Where the robot's wires leave the first axis they arch over and down, beside the swinging arm. They need a guard against knocks and chips.

Datum: first axis and the turret's top plate; x forward, y left, z up, in mm.
- The bundle, about 30 thick, crests near x −50, y −7, z 150 and comes down near x −88, y −12, z 98.
- Fixing face at y −100, with M6 threads at x −22, z −11 and z 9.
- A post at x −54, y 28 ends at z 186 with an M6 thread.
- A rubber flap hangs from two M4 screws at z 108, x −76 and x −40.
- The arm's inner face sweeps past at y −113. Its stop lug passes closer in, but stays forward of x 1.

Allow for a 100 N push by hand. The guard must come off for service. 1,500 a year, in coolant spray.

The wires need shielding on the arm's side, above and behind, and the rest can stay open for access. That makes one side panel with two flaps bent from it: a roof 93 × 136 mm and a rear flap 110 mm deep along the sloping edge. It is laser-cut from 3.04 mm DC01, bent and powder-coated.

The place where the wires come down sets the guard's size. With a roof that ended at x −66 and a rear flap that ended at y −41, 14 mm short of them, they would lie open from above and behind. So the panel reaches back to x −108, and the rear flap ends at y 13, 10 mm past the wires. The roof ends at x −96, over the flap's upper end, because a roof only as long as its bend would leave a 7 mm slit above the wires.

The foot narrows to 28 mm to reach the fixing face. On its own it would be too weak. A 100 N push at the top, 177 mm above the upper screw, gives 17.7 N m, or about 410 MPa in a 28 × 3.04 mm strip, which bends it for good. So the roof runs across to the post and is screwed down there, and the cover is held at both ends. The same push on the rear flap's free edge gives 11 N m, or about 110 MPa along its 66 mm bend, and DC01 yields at 140 MPa or more.

The panel's outer face lies at y −103 and its screws have low round heads, so nearly 7 mm remain to the passing arm. Its front edge stops at x −3, behind the lug. Three M6 screws release it.

CAD program (FreeCAD, mm):

```python
"""Turret cable cover.

Drawn with its side panel flat: x is forward from the first axis, y is height, counted from 372 below the turret's top plate,
and z points from the fixing face out toward the arm.
"""

import math
import FreeCAD as App
import Part
from FreeCAD import Vector

CLEAR = {3: 3.4, 4: 4.5, 5: 5.5, 6: 6.6, 8: 9, 10: 11, 12: 13.5, 16: 18}  # ISO 273 medium, but M16 is 0.5 wider
BRACKET_SHEET_T, BEND_R = 3.04, 3
HOOD_Y, HOOD_TOP, HOOD_SCREWS = -100, 560, [(-22, 361), (-22, 381)]
FLAP_SCREWS = [(-76, 480), (-40, 480)]
POST_AT = (-54, 28)


def sketch(shape):
    """A polygon [(a, b) or (a, b, radius), ...] in XY; only square corners take a radius."""
    corners = []
    for i, (a, b, *radius) in enumerate(shape):
        tip = Vector(a, b, 0)
        if radius:
            back = (Vector(*shape[i - 1][:2]) - tip).normalize() * radius[0]
            ahead = (Vector(*shape[(i + 1) % len(shape)][:2]) - tip).normalize() * radius[0]
            corners.append([tip + back, tip + (back + ahead) * (1 - math.sqrt(0.5)), tip + ahead])
        else:
            corners.append([tip])
    edges = []
    for i, corner in enumerate(corners):
        edges.append(Part.LineSegment(corners[i - 1][-1], corner[0]).toShape())
        if len(corner) == 3:
            edges.append(Part.Arc(*corner).toShape())
    return Part.Face(Part.Wire(edges))


def leaf(outline, holes=()):
    """A flat piece of sheet on XY; holes: (diameter, points), ..."""
    sheet = sketch(outline).extrude(Vector(0, 0, BRACKET_SHEET_T))
    for diameter, points in holes:
        for x, y in points:
            sheet = sheet.cut(Part.makeCylinder(diameter / 2, BRACKET_SHEET_T, Vector(x, y, 0)))
    return sheet


def flap(start, end, child):
    """A leaf and its bend, folded square down; it lies to the left of the edge from start to end."""
    length = math.dist(start, end)
    turn = math.degrees(math.atan2(end[1] - start[1], end[0] - start[0]))
    edge = App.Placement(Vector(*start), App.Rotation(Vector(0, 0, 1), turn))
    section = Part.Face(Part.makePolygon([Vector(0, 0, 0), Vector(0, 0, BRACKET_SHEET_T), Vector(length, 0, BRACKET_SHEET_T),
                                          Vector(length, 0, 0), Vector(0, 0, 0)]))
    bend = section.revolve(Vector(0, 0, -BEND_R), Vector(-1, 0, 0), 90)
    folded = (edge * App.Placement(Vector(0, 0, -BEND_R), App.Rotation(Vector(1, 0, 0), -90))
              * App.Placement(Vector(0, 0, BEND_R), App.Rotation()))
    return [bend.transformed(edge.toMatrix()), child.transformed(folded.toMatrix())]


side = leaf([(-38, 351, 4), (-10, 351, 4), (-10, 420), (-3, 440), (-3, HOOD_TOP - 5), (-86, HOOD_TOP - 5), (-86, HOOD_TOP - 12),
             (-90, 540), (-108, 476), (-108, 470), (-28, 470), (-28, 433), (-38, 418)],
            [(CLEAR[6], HOOD_SCREWS), (CLEAR[4], FLAP_SCREWS)])

roof = leaf([(0, 0), (83, 0), (83, 136, 8), (-10, 136, 8), (-10, 4), (0, 4)],  # the roof overhangs the rear flap's upper end
            [(CLEAR[6], [(POST_AT[0] + 86, POST_AT[1] - HOOD_Y - BEND_R)])])

rear_length = math.dist((-108, 476), (-90, 540))
rear = leaf([(0, 0), (rear_length, 0), (rear_length, 110, 8), (0, 110, 8)])

hood = side.multiFuse(flap((-86, HOOD_TOP - 5), (-3, HOOD_TOP - 5), roof)
                      + flap((-108, 476), (-90, 540), rear)).removeSplitter()

result = hood
Part.show(result)
```
